A robot's base joint turns 180° either way. A loose ring round its foot has to begin to stop it just past each end, at ±181°, and bring it to rest from full speed within 14° more, as a pad gives by 24 mm. Heights count from the base disc's top, radii from the joint's axis.

1. The ring turns on a fixed column of 155.95 mm diameter and lies on the disc.
2. A block is fixed to the disc: radius 83 to 115, 14° to each side of its middle, 13 high.
3. The ring carries two polyurethane strips, 25 wide, 12 high and 90 long, curved at radius 99. They meet the block after the ring has turned 10° either way, and need room to swell.
4. The joint's lug drives the ring. It reaches from radius 121 to 135, 4° to each side of its middle, and hangs from height 19 down to height 3.
5. Fixed screw heads stand at height 18 out to radius 89. The turning parts leave height 19 and radius 135 free.
6. Stopping torque is estimated at 450 N m.
7. Two a year, greased.

The ring has to pass 450 N m from a lug outside it to pads inside it, in a height of 18 mm. It is milled from 6061-T6 plate, because a tooth on the rim rules out plain turning.

- Height 17 leaves 1 mm under the screw heads, which keep the ring down.
- The 240 mm rim passes the lug by 1 mm. One tooth, 10° wide, reaches out to radius 134 to be caught.
- Lug and tooth together take 9° on each side, so with the ring in its middle the joint turns 171° before they meet. The ring's 10° makes 181°.
- The tooth sees 450/0.127 = 3.5 kN, about 21 MPa at its 21 mm root.
- A pocket in the underside, 34 wide, 14 deep and 152° long, covers block and pads. It leaves 4.5 mm on each side of the pads to swell, and a 3 mm roof.
- The bore of 156.15 mm runs with 0.2 mm of play.

CAD program (CadQuery, mm):

```python
"""Stop ring. It lies on the base disc, and the fixed screw heads above it keep it down."""

import math
import cadquery as cq

PILOT_PLAY = 0.05
LEAD_IN = 0.5
STAND_D = 156
STOP_RING_D, STOP_RING_H, STOP_PLAY, STOP_ROOM = 240, 17, 0.2, 1
STOP_R, STOP_SWING, STOP_POCKET, STOP_CORNER, STOP_TIP = 99, 10, (34, 14), 4.5, 4
PAD_ANGLE = 52
STOP_BLOCK_ANGLE = 14
TOOTH_ANGLE = 5
SKIRT_BORE = 270


def polar(r, angle):
    return r * math.cos(math.radians(angle)), r * math.sin(math.radians(angle))


def sector(r0, r1, start, end):
    """A piece of a ring, between two angles."""
    middle = (start + end) / 2
    return (
        cq.Workplane("XY")
        .moveTo(*polar(r0, start))
        .lineTo(*polar(r1, start))
        .threePointArc(polar(r1, middle), polar(r1, end))
        .lineTo(*polar(r0, end))
        .threePointArc(polar(r0, middle), polar(r0, start))
        .close()
    )


def upright_at(r):
    """Picks the edges whose centre lies at a radius, and off the x axis."""
    def picked(edge):
        c = edge.Center()
        return abs(math.hypot(c.x, c.y) - r) < 0.01 and abs(c.y) > 0.01
    return picked


TOOTH_R = SKIRT_BORE / 2 - STOP_ROOM


def stop_pocket():
    half, reach = STOP_POCKET[0] / 2, STOP_BLOCK_ANGLE + STOP_SWING + PAD_ANGLE
    return (
        sector(STOP_R - half, STOP_R + half, 180 - reach, 180 + reach)
        .extrude(STOP_POCKET[1])
        .edges("|Z").fillet(STOP_CORNER)
    )


STOP_BORE = STAND_D - PILOT_PLAY + STOP_PLAY

tooth = sector(STOP_R, TOOTH_R, -TOOTH_ANGLE, TOOTH_ANGLE).extrude(STOP_RING_H)

stop = (
    cq.Workplane("XY")
    .circle(STOP_RING_D / 2)
    .circle(STOP_BORE / 2)
    .extrude(STOP_RING_H)
    .faces(">Z").edges(cq.selectors.RadiusNthSelector(0)).chamfer(LEAD_IN)
    .union(tooth)
)
stop = stop.edges("|Z").filter(upright_at(STOP_RING_D / 2)).fillet(STOP_CORNER)
stop = stop.edges("|Z").filter(upright_at(TOOTH_R)).fillet(STOP_TIP)

result = stop.cut(stop_pocket())
```
